Design the rear cover of a 110 mm square stepper motor, 5,000 a year. Measure from the stator stack's rear face, positive to the rear. The stack's corners are cut back to 36.5 mm from both centre lines to clear the mounting bolts, which the cover must clear too.

It carries a 20 x 47 x 14 bearing from -0.3 to 13.7 mm, which must slide axially. A wave washer behind it works in 2 mm and pushes with up to 215 N. The belt adds 154 N radially. The bearing must run true to the stack's honed 64.2 mm bore within about 0.02 mm; the rotor ends at -4.3 mm.

Four M5 tie screws arrive every quarter turn, one of them 50 mm right of the axis and 32 mm above it as seen from the stack, and reach 9.1 to 11.3 mm deep at 4 kN each. End turns lie from 35 mm off the axis out to an octagon 49.5 mm to its flats, one flat upward, with leads over them up to 14.8 mm. Four 2.2 mm leads, already threaded through a rubber outlet, leave at the top, centred at 12.3 mm.

The machine's earth wire ends here, under an M4 screw that may not stand proud. Dust must stay out. The machine leaves 38 mm.

Everything that needs accuracy faces the stack, so the die-cast A380 blank is turned from that side only and its back stays as cast. One setting cuts the rim, the 47.01 mm bearing seat and a 64.19 mm spigot, 1.5 mm high, that centres the bell in the stack's bore. The seat's floor at 15.7 mm leaves the washer its 2 mm.

The room for end turns and leads is also 15.7 mm deep, over a 2.5 mm floor. Pockets split the hub into a sleeve for the bearing and a ring for the spigot, joined by ribs, which avoids one thick lump of metal.

The M5 threads are full for 12 mm, more than the longest reach, and blind: about 1.9 mm of metal closes them against dust. A notch open toward the stack lets the outlet drop in with its leads threaded. One free ear is stepped down 5 mm, so the earth screw and its washer stay below the rear face.

CAD program (CadQuery, mm):

```python
"""Rear bell. z = 0 lies on the stack's rear face, +z toward the stack, so depths to the rear are negative; +y is up.

A size that ends in _AT is a depth behind the mounting face at the motor's front.
"""

import cadquery as cq
from math import cos, radians, sin, tan

FRAME = 110
HALF = FRAME / 2
BODY_LEN, FRONT_LEN = 160, 22
SHEET, STATOR_COUNT = 0.5, 240  # the die counts by the strip's measured thickness, and holds the stack to +-0.25
SKIM = 0.1  # ground off each end of the stack before it is wound, so that the bells sit square and on bare iron
STACK_LEN = STATOR_COUNT * SHEET - 2 * SKIM
REAR_AT = FRONT_LEN + STACK_LEN
REAR_LEN = BODY_LEN - REAR_AT
EAR, EAR_R, RELIEF_R = 36.5, 4, 9  # the corner reliefs, which clear the mounting bolts
TIE_X, TIE_Y = 50, 32  # tie screws, repeated every quarter turn
TIE_D = 5
TIE_PITCH = 0.8
LEAD_IN = 0.5
DRAFT_OUT, DRAFT_IN, DRAFT_SEAT = 1.2, 2.5, 1.5
STOCK, SEAT_STOCK = 0.5, 0.3  # on faces and in bores that are machined
ROOM, ROOM_R, ROOT_R = 51, 3, 1.5  # the octagonal room for the end turns, to its flats
REAR_FLOOR = 2.5
CORE_R = 0.8
EAR_CORE_W, EAR_CORE_RUN, EAR_CORE_FLOOR = 5.4, 3.6, 4.5  # lightens the free ears
TAP_CORE_D, TAP_CORE_DEPTH = 3.6, 10
TAP_DRILL, TAP_DRILL_DEPTH, DRILL_POINT = 4.2, 15.5, 140
TAP_THREAD, TAP_LEAD = 12, 2.5 * TIE_PITCH  # the full thread, and the tap's lead beyond it
TAP_DEPTH = TAP_THREAD + TAP_LEAD
REAR_EDGE_R = 1
REAR_SPIGOT_H = 1.5
SPIGOT_PLAY = 0.01
SPIGOT_LEAD = 0.3
SPIGOT_RELIEF = 0.5  # keeps the corner's radius off the stack
REAR_SEAT_PLAY = 0.01
HUB_POCKET_RADIUS, HUB_POCKET_W, HUB_POCKET_SPAN, HUB_POCKET_DEPTH = 28, 4, 31, 12.5
SUMP_D, SUMP_DEPTH = 36, 0.5  # behind the shaft's end
EARTH_PLACE = (TIE_X, -TIE_Y)
EARTH_D = 4
EARTH_STEP_R, EARTH_STEP_DEPTH = 5, 5  # takes a ring terminal too
EARTH_CORE_D = 3
EARTH_CORE_DEPTH = 8
EARTH_FLOOR = REAR_LEN - EARTH_STEP_DEPTH
REAR_BEARING_OUTSIDE, REAR_BEARING_WIDTH = 47, 14  # 6204-2Z C3
REAR_BEARING_AT = 141.5  # on a shoulder of the shaft
WASHER_GAP = 2
REAR_SEAT_AT = REAR_BEARING_AT + REAR_BEARING_WIDTH + WASHER_GAP
POLES = 8
SECTOR = 360 / POLES
ROTOR_D, AIR_GAP = 64, 0.1
BORE_D = ROTOR_D + 2 * AIR_GAP
YOKE = 48.2
SHOE_ROOT = 36.2
SPIGOT_D = BORE_D - SPIGOT_PLAY
HUB_D = BORE_D + 2 * STOCK
REAR_SEAT_D = REAR_BEARING_OUTSIDE + REAR_SEAT_PLAY
LINER_T = 0.5
COIL_IN = SHOE_ROOT + LINER_T
CHEEK_T = 1.5  # the plastic wall that keeps the end turns off the bore
CHEEK_IN = COIL_IN - CHEEK_T
NOTCH_W, NOTCH_R = 9.2, 3
NOTCH_DEPTH = REAR_LEN - REAR_FLOOR


def polar(radius, angle):
    return radius * cos(radians(angle)), radius * sin(radians(angle))


def turned(corners, angle):
    """Corners (x, y, radius) turned about the axis."""
    c, s = polar(1, angle)
    return [(x * c - y * s, x * s + y * c, r) for x, y, r in corners]


def level(z):
    return cq.Workplane("XY", origin=(0, 0, z))


def outline(plane, corners):
    """The closed wire through corners (x, y, radius), drawn on a workplane."""
    points = [cq.Vector(x, y, 0) for x, y, _ in corners]
    bends = []
    for i, (_, _, r) in enumerate(corners):
        p = points[i]
        back = (points[i - 1] - p).normalized()
        ahead = (points[(i + 1) % len(points)] - p).normalized()
        run = r / tan(back.getAngle(ahead) / 2)
        bends.append((p + back * run, p + ahead * run, r))
    wire = plane.moveTo(bends[0][1].x, bends[0][1].y)
    for start, end, r in bends[1:] + bends[:1]:
        wire = wire.lineTo(start.x, start.y)
        if r:
            wire = wire.tangentArcPoint((end.x, end.y), relative=False)
    return wire.close()


def revolved(profile):
    """The solid of a profile (radius, z) about z."""
    return cq.Workplane("XZ").polyline(profile).close().revolve(360, (0, 0, 0), (0, 1, 0))


def slope(angle):
    return tan(radians(angle))


def core_pin(d, mouth, end, draft=DRAFT_IN, blind=False):
    """A cored hole, d across at its mouth and narrowing toward its end, which is rounded if the hole is blind."""
    pin = revolved([(0, mouth), (d / 2, mouth), (d / 2 - abs(end - mouth) * slope(draft), end), (0, end)])
    if blind:
        pin = pin.faces("<Z").edges("%CIRCLE").fillet(CORE_R)
    return pin


def quarters(x, y):
    return [c[:2] for k in range(4) for c in turned([(x, y, 0)], 90 * k)]


TIE_PLACES = quarters(TIE_X, TIE_Y)


def repeated(body, count, angle):
    """Copies of a body, each turned about z by a further angle."""
    bodies = body
    for k in range(1, count):
        bodies = bodies.union(body.rotate((0, 0, 0), (0, 0, 1), angle * k))
    return bodies


def frame_corners():
    """The outline that the stack and the bells share."""
    side = [(HALF, -EAR, EAR_R), (HALF, EAR, EAR_R), (EAR, EAR, RELIEF_R)]
    return [c for k in range(4) for c in turned(side, 90 * k)]


def octagon(flat, radius):
    return [c for k in range(POLES) for c in turned([(flat, flat * slope(SECTOR / 2), radius)], SECTOR * k)]


def coil_room(mouth, floor, spigot_h):
    """The room between a bell's wall and its hub."""
    return (
        outline(level(mouth), octagon(ROOM, ROOM_R))
        .extrude(floor - mouth, taper=DRAFT_IN)
        .cut(core_pin(HUB_D, mouth + spigot_h, floor, -DRAFT_IN))
        .faces("<Z").edges().fillet(ROOT_R)
    )


def ear_cores(mouth, floor, count):
    """Oblong pockets in the ears that carry no screw, anticlockwise from the top one."""
    floor_w = EAR_CORE_W - 2 * (mouth - floor) * slope(DRAFT_IN)
    core = (
        cq.Workplane("XY", origin=(TIE_Y, TIE_X - EAR_CORE_RUN / 2, mouth))
        .slot2D(EAR_CORE_RUN + EAR_CORE_W, EAR_CORE_W, 90)
        .workplane(offset=floor - mouth)
        .slot2D(EAR_CORE_RUN + floor_w, floor_w, 90)
        .loft(ruled=True)
        .faces("<Z").edges().fillet(CORE_R)
    )
    return repeated(core, count, 90)


def hub_cut(face, spigot_h, seat_d, seat_floor):
    """What the lathe takes from a bell's inner side: its face, the spigot and the bearing's seat."""
    tip, over, spigot, seat = face + spigot_h, face + spigot_h + 2 * STOCK, SPIGOT_D / 2, seat_d / 2
    shoulder = face - SPIGOT_RELIEF
    return revolved([
        (0, over), (FRAME, over), (FRAME, face), (CHEEK_IN, face), (CHEEK_IN, shoulder), (spigot, shoulder), (spigot, tip - SPIGOT_LEAD), (spigot - SPIGOT_LEAD, tip),
        (seat + LEAD_IN, tip), (seat, tip - LEAD_IN), (seat, seat_floor), (0, seat_floor)])


def notch_corners(top):
    """The lead outlet's notch seen from above: across, and along the axis from the stack's face."""
    mouth = NOTCH_W / 2
    foot = mouth - NOTCH_DEPTH * slope(DRAFT_IN)
    return [(-mouth, top, 0), (-foot, -NOTCH_DEPTH, NOTCH_R), (foot, -NOTCH_DEPTH, NOTCH_R), (mouth, top, 0)]


def arc_slot(z, width):
    """The wire of a hub pocket at a height."""
    r, w, middle = HUB_POCKET_RADIUS, width / 2, SECTOR / 2
    first, last = middle - HUB_POCKET_SPAN / 2, middle + HUB_POCKET_SPAN / 2
    (x0, y0), (dx0, dy0) = polar(r, first), polar(w, first - 90)
    (x1, y1), (dx1, dy1) = polar(r, last), polar(w, last + 90)
    return (
        level(z).moveTo(*polar(r + w, first))
        .threePointArc(polar(r + w, middle), polar(r + w, last))
        .threePointArc((x1 + dx1, y1 + dy1), polar(r - w, last))
        .threePointArc(polar(r - w, middle), polar(r - w, first))
        .threePointArc((x0 + dx0, y0 + dy0), polar(r + w, first))
        .close()
        .val()
    )


def hub_pockets(mouth):
    """They part the rear hub into a sleeve for the bearing and a ring for the spigot, with ribs between."""
    floor_w = HUB_POCKET_W - 2 * HUB_POCKET_DEPTH * slope(DRAFT_IN)
    wires = [arc_slot(mouth, HUB_POCKET_W), arc_slot(mouth - HUB_POCKET_DEPTH, floor_w)]
    pocket = cq.Workplane(obj=cq.Solid.makeLoft(wires, True)).faces("<Z").edges().fillet(CORE_R)
    return repeated(pocket, POLES, SECTOR)


def earth_step():
    """Lowers the tip of one ear from the rear."""
    (x, y), size, r = EARTH_PLACE, 6 * EARTH_STEP_R, EARTH_STEP_R
    left, top = x - r, y + r
    corners = [(left, top, r), (left, top - size, r), (left + size, top - size, r), (left + size, top, r)]
    return (
        outline(level(-EARTH_FLOOR), corners)
        .extrude(-EARTH_STEP_DEPTH - STOCK, taper=-DRAFT_IN)
        .faces(">Z").edges().fillet(CORE_R)
    )


def rear_casting():
    """The rear bell as cast, z = 0 at the stack's face. The die parts at its rim."""
    tip, seat_floor = REAR_SPIGOT_H + STOCK, REAR_AT - REAR_SEAT_AT
    notch = outline(cq.Workplane("XZ", origin=(0, YOKE - ROOT_R, 0)), notch_corners(STOCK)).extrude(-(HALF - YOKE + 2 * ROOT_R))
    bell = (
        outline(level(STOCK), frame_corners())
        .extrude(-(REAR_LEN + STOCK), taper=DRAFT_OUT)
        .faces("<Z").edges().fillet(REAR_EDGE_R)
        .union(core_pin(HUB_D, tip, STOCK, -DRAFT_IN))
        .cut(coil_room(STOCK, REAR_FLOOR - REAR_LEN, REAR_SPIGOT_H))
        .cut(notch)
    )
    # Cored holes
    bell = (
        bell.cut(core_pin(REAR_SEAT_D - 2 * SEAT_STOCK, tip, seat_floor + SEAT_STOCK, DRAFT_SEAT, blind=True))
        .cut(hub_pockets(tip))
        .cut(core_pin(SUMP_D, seat_floor + SEAT_STOCK, seat_floor - SUMP_DEPTH, 30))
    )
    tap_core = core_pin(TAP_CORE_D, STOCK, -TAP_CORE_DEPTH, blind=True)
    for x, y in TIE_PLACES:
        bell = bell.cut(tap_core.translate((x, y, 0)))
    return (
        bell.cut(ear_cores(STOCK, EAR_CORE_FLOOR - REAR_LEN, 3))
        .cut(earth_step())
        .cut(core_pin(EARTH_CORE_D, STOCK, -EARTH_CORE_DEPTH, blind=True).translate((*EARTH_PLACE, 0)))
    )


thread, drill = TIE_D / 2, TAP_DRILL / 2
tapped_hole = revolved([
    (0, 0), (thread + SPIGOT_LEAD, 0), (thread, -SPIGOT_LEAD), (thread, -TAP_DEPTH), (drill, -TAP_DEPTH),
    (drill, -TAP_DRILL_DEPTH), (0, -TAP_DRILL_DEPTH - drill / slope(DRILL_POINT / 2))])

bell = rear_casting().cut(hub_cut(0, REAR_SPIGOT_H, REAR_SEAT_D, REAR_AT - REAR_SEAT_AT))
for x, y in TIE_PLACES:
    bell = bell.cut(tapped_hole.translate((x, y, 0)))
bell = (
    bell.copyWorkplane(cq.Workplane("XY"))
    .pushPoints([EARTH_PLACE])
    .cskHole(EARTH_D, EARTH_D + 2 * SPIGOT_LEAD, 90, depth=REAR_LEN)
)

result = bell
```
